- The floor of a drone's battery cage. The cargo box hangs from it too.
- Datum: the tray's centre, x forward, y across.
- Four legs, 22 mm across, pass at (±130, ±150). Corner pieces on them support the tray from below, with M4 bolts at (±97, ±150) and (±130, ±117).
- Two packs, 210 x 66 mm and 2.6 kg each, lie along x at y = ±70. Each is held by two 20 mm straps, 1.5 mm thick, at x = ±40.
- End stops for the packs have 3.3 mm holes at x = ±114.5, y = ±30 and ±85.
- Box hangers with 8 mm necks come up at (±62, ±128). Each pulls 45 N at rest and 220 N in a hard landing.
- Cage plates stand on tabs 20 x 2 mm at (±58, ±156), along x, and (-136, ±58), along y.
- Mass costs flight time.
- 100 a year.

The tray carries packs and cargo in bending, and every gram flies, so I take a strong, thin plate: 2 mm 7075-T6, routed and anodised. Routing cuts the outline and all openings in one set-up.

The plate is 284 x 324 mm. Its corners are notched 30 mm each way, which clears the legs by 7 mm and still leaves metal over the eight corner bolts. Each hanger hole, 8.2 mm, is only 41 mm from the nearest bolt, so the cargo's pull has a short way to the cage.

Ten windows take out about 130 g. They lie between the strap slots, hangers and rivets. Eight slots, 26 x 5 mm, pass the straps close beside each pack, so they pull straight down. The cage plates' slots have round ends from the cutter and are 22.4 mm long, which leaves a straight part for the 20 mm tabs.

CAD program (CadQuery, mm):

```python
"""Battery tray."""

import math
import cadquery as cq

CORNERS = ((1, -1), (1, 1), (-1, 1), (-1, -1))
CLEAR = {3: 3.4, 4: 4.5, 5: 5.5, 6: 6.6}  # clearance holes, ISO 273 medium
DECK_CORNER = 5
WALL_T = 2
WALL_PLAY = 0.2
TAB_L = 20
LEG_X = 130
LEG_Y = 150
TRAY_X = 142
TRAY_Y = 162
TRAY_T = 2
TRAY_NOTCH = 30
BRACE_BOLT = 33
TRAY_BOLTS = [(i * (LEG_X - a), j * (LEG_Y - b)) for i, j in CORNERS for a, b in ((BRACE_BOLT, 0), (0, BRACE_BOLT))]
TRAY_WINDOWS = [((44, 44, 8), (80, 140), (3, 2)), ((92, 48, 8), (108, 0), (2, 1)), ((60, 24, 8), (0, 260), (1, 2))]  # size, pitch, count
PACK = (210, 66, 120)
PACK_Y = 70
STRAP_X = 40
STRAP_T = 1.5
STRAP_SLOT = (26, 5)
PACK_PLAY = 0.5
STOP_RIVET_IN = 9
STOP_RIVETS = (-85, -30, 30, 85)
CAGE_INSET = 6
CAGE_TABS = (-58, 58)
SMALL_RIVET_HOLE = 3.3
HANGER_X = 62
HANGER_Y = 128
HANGER_NECK = 8


def polar(radius, angle, centre=(0, 0)):
    return (centre[0] + radius * math.cos(math.radians(angle)), centre[1] + radius * math.sin(math.radians(angle)))


CAGE_SIDES = [((0, j * (TRAY_Y - CAGE_INSET)), a) for j, a in ((-1, 0), (1, 180))]
CAGE_BACK = [((CAGE_INSET - TRAY_X, 0), 270)]
CAGE_SLOTS = [(polar(t, a, at), a) for at, a in CAGE_SIDES + CAGE_BACK for t in CAGE_TABS]
TAB_SLOT = (TAB_L + WALL_T + 2 * WALL_PLAY, WALL_T + WALL_PLAY)


def drilled(holes):
    """Circles for a table of holes: diameter, places."""
    circles = cq.Sketch()
    for d, places in holes.items():
        circles = circles.push(places).circle(d / 2).reset()
    return circles


HANGERS = [(i * HANGER_X, j * HANGER_Y) for i, j in CORNERS]
STRAPS = [(i * STRAP_X, j * PACK_Y) for j in (-1, 1) for i in (-1, 1)]
PACK_STOP_X = PACK[0] / 2 + PACK_PLAY
TRAY_RIVETS = [(i * (PACK_STOP_X + STOP_RIVET_IN), y) for i in (1, -1) for y in STOP_RIVETS]

tray = (
    cq.Workplane("XY")
    .rect(2 * TRAY_X, 2 * TRAY_Y)
    .extrude(TRAY_T)
    .rarray(2 * TRAY_X, 2 * TRAY_Y, 2, 2)
    .rect(2 * TRAY_NOTCH, 2 * TRAY_NOTCH)
    .cutBlind(TRAY_T)
    .edges("|Z")
    .fillet(DECK_CORNER)
)
for (width, height, corner), (dx, dy), count in TRAY_WINDOWS:
    # rarray wants a pitch above zero, even for a single row
    windows = cq.Workplane("XY").rarray(dx or 1, dy or 1, *count).rect(width, height).extrude(TRAY_T)
    tray = tray.cut(windows.edges("|Z").fillet(corner))

strap_slots = [(x, y + j * (PACK[1] / 2 + STRAP_T)) for x, y in STRAPS for j in (-1, 1)]
tray = tray.pushPoints(strap_slots).slot2D(*STRAP_SLOT).cutBlind(TRAY_T)

holes = drilled({SMALL_RIVET_HOLE: TRAY_RIVETS, CLEAR[4]: TRAY_BOLTS, HANGER_NECK + WALL_PLAY: HANGERS})
tray = tray.cut(cq.Workplane("XY").placeSketch(holes).extrude(TRAY_T))

for at, a in CAGE_SLOTS:
    tray = tray.pushPoints([at]).slot2D(*TAB_SLOT, a).cutBlind(TRAY_T)

result = tray
```
